A floor robot's side brush flicks dirt inward with three nylon tufts, whose tips sweep the floor at a radius of 92 mm. This part joins the tufts to a hard hub and lets them give way to cables and chair legs. With heights from the floor, the acetal hub is a 10 mm barrel from 11 to 19.1 mm, with three keys that are 4 mm wide, reach a radius of 7.4 mm and lie from 13.6 to 15.2 mm. Each tuft's root is a 3.4 mm round bundle that may start at a radius of 15 mm. Overhead, the robot's hull forms a dish that falls from 21 mm at a radius of 12 mm to 12 mm at 27 mm. The brush turns at 143 rpm with 0.03 N m; 100,000 a year.

The arms must bend and spring back, so they are TPE, moulded over the hub and the three tufts in one shot. That saves gluing or stapling the bristles. TPE doesn't stick to acetal, so the ring, up to 18.8 mm across, encloses the hub's keys and takes the torque from them.

Each sleeve slopes down by 16° and ends at a radius of 38 mm, with its middle 5.4 mm above the floor. At the dish's edge the sleeve's top is at 11.3 mm, so it clears the hull by 0.7 mm; an arm that left the ring at a flatter angle would rub there. From the sleeve's end the bristles have only a short way to the floor.

The sleeve thickens from 4.8 mm at the ring to 5.6 mm at its end. It leaves 0.8 mm of TPE round the tuft's root and 1.1 mm where the bristles bend most. The mould's parting follows the slope.

CAD program (CadQuery, mm):

```python
"""Brush arms. Three soft sleeves on a ring, moulded round the hub and the tufts' roots."""

import math
import cadquery as cq

BRUSH_ARMS = 3
SLEEVE_END, SLEEVE_END_Z, ARM_SLOPE, TUFT_D = 38, 5.4, 16, 3.4
HUB_KEY_Z, HUB_TOP = 13.6, 19.1  # the keys' underside, and the top of both hub and ring


def slope(degrees):
    return math.tan(math.radians(degrees))


def spun(profile):
    """A profile (r, z) turned about the upright through the origin."""
    return profile.close().revolve(360, (0, 0, 0), (0, 1, 0)).rotate((0, 0, 0), (0, 0, 1), 60)


def brush_arm_z(r):
    return SLEEVE_END_Z + (SLEEVE_END - r) * slope(ARM_SLOPE)


def brush_rod(d0, d1, r0, r1):
    """A round length of a brush arm, between two distances from the hub's axis."""
    a, b = cq.Vector(r0, 0, brush_arm_z(r0)), cq.Vector(r1, 0, brush_arm_z(r1))
    length = (b - a).Length
    plane = cq.Plane(origin=a, xDir=(0, 1, 0), normal=b - a)
    if d0 == d1:
        rod = cq.Solid.makeCylinder(d0 / 2, length)
    else:
        rod = cq.Solid.makeCone(d0 / 2, d1 / 2, length)
    return cq.Workplane(obj=rod.moved(cq.Location(plane)))


def hub_outside():
    hub = spun(
        cq.Workplane("XZ").polyline(
            [(0, 11), (4.9, 11), (5, HUB_KEY_Z), (5, HUB_KEY_Z + 1.6), (4.95, HUB_TOP), (0, HUB_TOP)]
        )
    )
    keys = (  # keys for the arms
        cq.Workplane("XY", origin=(0, 0, HUB_KEY_Z))
        .polarArray(5.7, 180, 360, BRUSH_ARMS)
        .rect(3.4, 4)
        .extrude(1.6)
    )
    return hub.union(keys)


sleeve = brush_rod(4.8, 5.6, 7.5, SLEEVE_END + 2).intersect(
    spun(
        cq.Workplane("XZ").polyline(
            [(0, 0), (SLEEVE_END - 0.3, 0), (SLEEVE_END, SLEEVE_END_Z), (SLEEVE_END - 0.3, 10), (10, 20), (0, 20)]
        )
    )
)
tuft = brush_rod(TUFT_D, TUFT_D, 15, SLEEVE_END + 3)
ARM_TURNS = [360 * k / BRUSH_ARMS for k in range(BRUSH_ARMS)]

arms = spun(
    cq.Workplane("XZ")
    .moveTo(4, 11)
    .lineTo(6.4, 11)
    .threePointArc((8.5, 11.8), (9.4, 13.6))
    .lineTo(8.2, HUB_TOP)
    .lineTo(4, HUB_TOP)
)
for turn in ARM_TURNS:
    arms = arms.union(sleeve.rotate((0, 0, 0), (0, 0, 1), turn))
arms = arms.cut(hub_outside())
for turn in ARM_TURNS:
    arms = arms.cut(tuft.rotate((0, 0, 0), (0, 0, 1), turn))

result = arms
```
